- Ties together the free ends of a gripper's two side plates and forms one face of the jaw's slideway.
- Datum: the plates' end faces, on the gripper's axis. Each plate is 56 mm wide and lies from 23 to 43 mm off the axis.
- M6 screws run through this part into the plates, at ±17 and ±33 mm.
- Beyond it sits the jaw guide. The jaw's sliding bar, of hardened steel, starts 22.3 mm from the datum and needs 0.3 mm of play.
- The jaw's tab, 10 mm thick, passes back through this part. Over its 10 mm of travel it sweeps from −21 to +19 mm along the line between the plates. It meets the bar in 3 mm fillets.
- Gripping with 140 N about 70 mm further out tips the bar, which presses on this part with some 100 N.
- Coolant mist; 1,500 a year.

A plain block does three jobs here: it spaces the side plates, lets the jaw through and guides it. It is milled from flat 6061 bar. Aluminium keeps the gripper light. The face on which the jaw slides is left plain, so its wear is to be tested.

The block is 22 mm thick, which leaves the bar its 0.3 mm of play. At 64 × 86 mm it covers the ends of both side plates.

The window is 18 × 46 mm. It clears the tab by 4 mm on each face, and its straight edges by 2 and 4 mm at the ends of its travel. With the jaw fully shut on nothing and its bar drawn against the foot, one fillet would run 0.3 mm into a sharp rim at the window's rounded corners. So the window's rim has a 1.5 mm chamfer on the side of the bar, which reaches 0.2 mm past the fillet's end there. The window ends where the side plates begin, so they bear on solid metal.

Four 6.6 mm holes let the screws clamp guide, foot and side plates in one go. The foot therefore needs no threads.

The part in CadQuery (millimetres):

```python
"""Gripper foot. X runs outward along the gripper's axis, with the side plates' end faces (the datum) at X = 290; Z runs from plate to plate."""

import cadquery as cq

CLEAR = 6.6  # M6, ISO 273, medium

CHEEK_END = 290
FOOT_END = 312
CHEEK_OUT = 43
GUIDE_SPOTS = [(-17, -33), (-17, 33), (17, -33), (17, 33)]
FOOT_WIDTH = 64
FOOT_WINDOW, WINDOW_RADIUS, WINDOW_CHAMFER = (18, 46), 6, 1.5  # the chamfer makes room for the fillets between the jaw's tab and bar

window = (
    cq.Workplane("YZ", origin=(CHEEK_END, 0, 0))
    .rect(*FOOT_WINDOW)
    .extrude(FOOT_END - CHEEK_END)
    .edges("|X")
    .fillet(WINDOW_RADIUS)
)

foot = (
    cq.Workplane("YZ", origin=(CHEEK_END, 0, 0))
    .rect(FOOT_WIDTH, 2 * CHEEK_OUT)
    .extrude(FOOT_END - CHEEK_END)
    .cut(window)
)

# window chamfer
foot = (
    foot.faces(">X")
    .edges(cq.selectors.BoxSelector((FOOT_END - 1, -10, -24), (FOOT_END + 1, 10, 24)))
    .chamfer(WINDOW_CHAMFER)
)

# screw holes
foot = (
    foot.faces(">X")
    .workplane(origin=(FOOT_END, 0, 0))
    .pushPoints(GUIDE_SPOTS)
    .hole(CLEAR)
)

result = foot
```
